On this brake the cable housing comes straight down, but the cable has to leave level. I need the rigid guide that turns it.

Put the datum at the guide's lower end, with its axis level. That end sits in a socket 4.1 mm wide and 3.8 mm deep. The upper end points straight up into another 4.1 mm socket, 5.5 mm deep. Both get crimped. The guide passes between two cheeks 9.6 mm apart and over a round hinge eye of 5.3 mm radius, whose centre is 26.8 mm behind the datum and 2.8 mm below it. Don't touch the eye. A plastic liner, 2.7 mm outside, is pushed through after bending, and the cable inside pulls with 200 N. Rain, salt, and it's on show. 300,000 a year.

A bent steel tube does this with one piece: S355, 4 mm outside and 3 mm inside, cut, bent 90° and chromed. It slides into the 4.1 mm sockets and leaves the liner 0.3 mm of room.

The cable's pull comes back as compression along the tube: 200 / 5.5 mm² ≈ 36 MPa, so the 0.5 mm wall is ample.

The bend has a 35 mm centreline radius. That is gentle for the cable and nearly nine tube diameters, easy to bend without flattening. The eye limits it from above: at 35 mm the tube passes 0.6 mm clear, while at 50 mm it would run into the eye.

Both ends stay straight for the crimps. The lower one is 6.5 mm long, of which 3.8 mm is in its socket; the upper is 9 mm, with 5.5 mm inside.

CAD program (CadQuery, mm):

```python
"""Noodle."""

import cadquery as cq

NOODLE_D, NOODLE_BORE, NOODLE_R, NOODLE_ANGLE, NOODLE_ENDS = 4, 3, 35, 90, (6.5, 9)


def noodle_path():
    """From the floor of the lower socket, back and up to the floor of the upper one."""
    return (
        cq.Workplane("XZ")
        .moveTo(0, 0)
        .lineTo(-NOODLE_ENDS[0], 0)
        .tangentArcPoint((-NOODLE_ENDS[0] - NOODLE_R, NOODLE_R), relative=False)
        .lineTo(-NOODLE_ENDS[0] - NOODLE_R, NOODLE_R + NOODLE_ENDS[1])
        .wire()
    )


d = NOODLE_D
bore = NOODLE_BORE

result = cq.Workplane("YZ").circle(d / 2).circle(bore / 2).sweep(noodle_path())
```
